When a glass cradle tilts, only one of its two side plates is driven, and this part helps to turn the other one with it. The plates' inner faces are 2150 mm apart, and the part's middle line lies 300 mm behind and 140 mm below the tilt axis, with room for a section up to 50 mm square; each plate has two countersunk M8 holes, at (-8, -8) and (8, 8) mm from that line, whose screws reach 20 mm past the plate. A 40 kg pane hangs 240 mm in front of the axis, and at least 70 N m of its pull should be balanced here, on six cradles a year in a dry room.

Weight and stiffness are both wanted, so this is the one bar of the cradle that should be heavy: solid steel, 40 mm square.

- **Balance:** 0.04² × 2.15 × 7850 = 27 kg, and 27 × 9.81 × 0.3 = 79 N m against the pane's 94. The same bar in aluminium would give only 27 N m. This is with the cradle upright. As its top tilts back, the bar swings in under the axis and its lever shrinks to 300 cos θ - 140 sin θ mm: past 12° it balances less than 70 N m, and past 65° it pulls the same way as the pane, by 15 N m at the full 75°. The tilt drive and its brake must hold what the bar doesn't.
- **Stiffness:** for the same section, steel bends a third as much as aluminium, so the far plate lags less.
- **Ends:** two M8 threads, 22 mm deep, on a diagonal. The 22.6 mm between them keeps the bar from twisting in its joint, which a single central screw would not.
- **Making:** bright S235 bar is straight and to size as bought. It is sawn to 2150 mm, drilled and tapped at both ends, and powder coated against rust, with the threads plugged and the end faces masked.

The model, in CadQuery:

```python
"""Cradle tie bar. It runs along y, with x to the back and z up; the origin is its middle, 300 mm behind and 140 mm below the tilt axis."""

import cadquery as cq

PITCH = {8: 1.25}
TAP_DRILL = {8: 6.8}
PROFILE_THREAD = 22
CRADLE_HALF = 1075
# solid steel: it turns the idle cheek with the driven one, and weighs against the pane
TIE_BAR_SIDE = 40
TIE_BAR_SCREWS = 16


def span(size, centre=0):
    return (centre - size / 2, centre + size / 2)


def tapped(body, face, points, m, depth):
    """Blind threads, drilled three pitches deeper."""
    return (
        body.copyWorkplane(face)
        .pushPoints(points)
        .cboreHole(TAP_DRILL[m], m, depth, depth + 3 * PITCH[m])
    )


bar = cq.Workplane("XY").box(TIE_BAR_SIDE, 2 * CRADLE_HALF, TIE_BAR_SIDE)
for side, plane in ((-1, "XZ"), (1, "ZX")):
    end = cq.Workplane(plane, origin=(0, side * CRADLE_HALF, 0))
    bar = tapped(bar, end, [(u, u) for u in span(TIE_BAR_SCREWS)], 8, PROFILE_THREAD)

result = bar
```
